A pump's pressure control needs a body for its spool, spring and setting screw, mounted on a flat seat on the pump's rear cover and reaching forward beside the housing. The seat has three 5 mm oil holes in a line parallel to the shaft, pressure rearmost, control 13 mm and drain 24 mm ahead of it; a step lies 16 mm below the line, and 61 mm is free outward. Along the spool from the pressure hole, its 8 mm head must stop 11 mm behind, the 16.5 mm spring button rests 32 mm ahead, and the 16.6 mm spring, 39 mm long beyond the 3 mm button at the highest setting, meets an M20 x 1.5 screw with a 17.4 mm sealing land, whose collar, 47 mm further on, then touches a 10 mm lock nut. The spool is 6 mm, pressure and control oil reach 210 bar, and 1,500 are needed a year.

The spool seals only by its close fit, so everything lies on one straight bore. It is open at both ends, and the 6 mm part can be reamed and honed right through. The body is milled from GJL-300 bar, 30 mm square, in which the spool runs directly.

From the front come the M20 thread, a 17.5 mm spring chamber and its floor, on which the button rests. The collar and nut put the front face 111 mm ahead of the pressure hole. At the rear a 9 mm room takes the spool's head, and an M10 plug closes it. Between this room and the nearest screw hole 3.6 mm of iron remain.

The three 4 mm ports have recesses for O-rings. The control port is drilled on into the far wall, so its oil does not press the spool aside. Four M5 screws hold the body; their uneven spacing lets it fit one way only.

The part in build123d (millimetres):

```python
"""Compensator body. The spool's axis is x; the face at -y lies on the pump's rear cover.

x = 0 is the body's rear end, 25 mm behind the pressure hole; x points forward, and z down as mounted."""

import math
from build123d import *

BODY_W = 30
BODY_L = 136
PORT_P = 25
PORT_A = 38
PORT_T = 49
PILOT_HOLE = 4
BODY_SCREWS = [(16, -10.5), (16, 10.5), (PORT_T - 4, -10.5), (PORT_T + 1, 10.5)]  # uneven, so that it fits one way only
RISER_D = 9
PLUG_L = 8
COLLAR_ROOM = 14
SPOOL_D = 6
SPOOL_END = 57
CHAMBER_D = 17.5
ADJUSTER_THREAD = 20
BODY_THREAD = 18
FINE = 1.5
CLEARANCE = {4: 4.5, 5: 5.5, 12: 13.5}
DOWN = (Align.CENTER, Align.CENTER, Align.MAX)


def from_behind(places):
    """Places on the cover's seat, mirrored for the body's face that lies on it."""
    return [(y, -z) for y, z in places]


def section(points):
    """The half section (r, z) of a round piece; a third number is the radius of the arc that ends there."""
    with BuildSketch(Plane.XZ) as half:
        with BuildLine():
            for a, b in zip(points, points[1:] + points[:1]):
                RadiusArc(a[:2], b[:2], b[2]) if len(b) > 2 else Line(a[:2], b[:2])
        make_face()
    return half.sketch.face()


def holes(face, places, *steps):
    """Stepped holes into a face; a step is (diameter, depth)."""
    with Locations(face), Locations(*places):
        add(stepped_tool(steps), mode=Mode.SUBTRACT)


def stepped_tool(steps):
    tops = [0] + [depth for _, depth in steps]
    side = [(d / 2, -z) for (d, depth), top in zip(steps, tops) for z in (top, depth)]
    return Solid.revolve(section([(0, 0), *side, (0, -tops[-1])]), 360, Axis.Z)


def lead_in(face, d, width, angle):
    """A cone at a bore's mouth; the angle is the whole point's."""
    with Locations(face):
        Cone(d / 2, d / 2 + width, width / math.tan(math.radians(angle / 2)), align=DOWN, mode=Mode.SUBTRACT)


BODY_REAR = Plane((0, 0, 0), (0, 1, 0), (-1, 0, 0))
BODY_FRONT = Plane.YZ.offset(BODY_L)
BODY_SEAT = Plane((0, -BODY_W / 2, 0), (1, 0, 0), (0, -1, 0))
BODY_PORTS = [(s, 0) for s in (PORT_P, PORT_A, PORT_T)]
RECESS_D, RECESS_DEPTH, CONTROL_PORT_DEPTH = 9, 1.15, (BODY_W + SPOOL_D) / 2 + 1
CORE_D, CORE_DEPTH = ADJUSTER_THREAD - FINE, BODY_THREAD + 2.5

with BuildPart() as body:
    Box(BODY_L, BODY_W, BODY_W, align=(Align.MIN, Align.CENTER, Align.CENTER))
    holes(BODY_FRONT, [(0, 0)], (ADJUSTER_THREAD, BODY_THREAD), (CORE_D, CORE_DEPTH), (CHAMBER_D, BODY_L - SPOOL_END), (SPOOL_D, BODY_L))
    lead_in(BODY_FRONT.offset(-CORE_DEPTH), CHAMBER_D, (CORE_D - CHAMBER_D) / 2, 60)
    holes(BODY_REAR, [(0, 0)], (10, PLUG_L + 2), (RISER_D, COLLAR_ROOM))
    holes(BODY_SEAT, BODY_PORTS, (RECESS_D, RECESS_DEPTH), (PILOT_HOLE, BODY_W / 2))
    holes(BODY_SEAT, [(PORT_A, 0)], (PILOT_HOLE, CONTROL_PORT_DEPTH))  # on into the far wall, so that it doesn't press the spool aside
    holes(BODY_SEAT, from_behind(BODY_SCREWS), (CLEARANCE[5], BODY_W))

result = body.part
```
